A robot gripper moves its two fingers through links. Six identical hinges are needed in each gripper, 1,800 a year.

Each hinge, across its width:

- two outer ears, 4 mm thick, with reamed 6 mm holes;
- between them a 10 mm wide lever with a PTFE-lined bush of 6 mm bore, and 0.2 mm play on each side, so 18.4 mm overall.

The lever swings through up to 67° at every grip, under up to 1.5 kN across the hinge. All turning must happen in the bush, never in the aluminium ears. The pin has to go in from one side, stay in even if its fit wears loose, and come out for a new bush. No grease, because the gripper handles clean parts.

The pin must be gripped by one ear and run free in the bush. I turn it from C45 bar and blacken it.

Under the head, 3.5 mm of the shank is 6.04 mm across and presses into the first ear. That stops the pin turning there. The rest is 5.97 mm, so it slides through bush and second ear and runs in the lining.

At 1.5 kN the bush sees 1,500 / (6 × 10) = 25 MPa. Shear in the pin is about 27 MPa on two sections, and bending about 170 MPa, which C45 bears and a soft steel would bear with little in hand.

A 10 mm head, 2.5 mm thick, stops the pin on one side. On the other, a groove of 5 mm diameter starts 18.5 mm from the head and takes a 0.7 mm snap clip. The clip holds the pin if the press fit loosens, and once it is off, the pin can be driven out.

The model, in CadQuery:

```python
"""Pivot pin."""

import cadquery as cq

LEAD_IN = 0.5
PLAY = 0.03
TIGHT = 0.02
FINGER_T, LINK_T, SIDE_PLAY, PIN_D = 10, 4, 0.2, 6
STACK = FINGER_T + 2 * (LINK_T + SIDE_PLAY)  # across a finger and its two links
PIN_HEAD, PIN_GROOVE, CLIP_T = (10, 2.5), 5, 0.7  # for a clip DIN 6799 5

PIN_GRIP, PIN_SEAT = STACK + 0.1, LINK_T - 0.5  # from the head to the clip; the length that is pressed into the first ear
PIN_PROFILE = [
    (0, PIN_HEAD[1]),
    (0, -PIN_GRIP - 3),
    ((PIN_D - PLAY) / 2, -PIN_GRIP - 3),
    ((PIN_D - PLAY) / 2, -PIN_GRIP - CLIP_T - 0.05),
    (PIN_GROOVE / 2, -PIN_GRIP - CLIP_T - 0.05),
    (PIN_GROOVE / 2, -PIN_GRIP),
    ((PIN_D - PLAY) / 2, -PIN_GRIP),
    ((PIN_D - PLAY) / 2, -PIN_SEAT - LEAD_IN),
    (PIN_D / 2 + TIGHT, -PIN_SEAT),
    (PIN_D / 2 + TIGHT, 0),
    (PIN_HEAD[0] / 2, 0),
    (PIN_HEAD[0] / 2, PIN_HEAD[1]),
]

result = (
    cq.Workplane("XZ")
    .polyline(PIN_PROFILE)
    .close()
    .revolve(360, (0, 0), (0, 1))
    .faces("<Z or >Z")
    .edges()
    .chamfer(LEAD_IN)
)
```
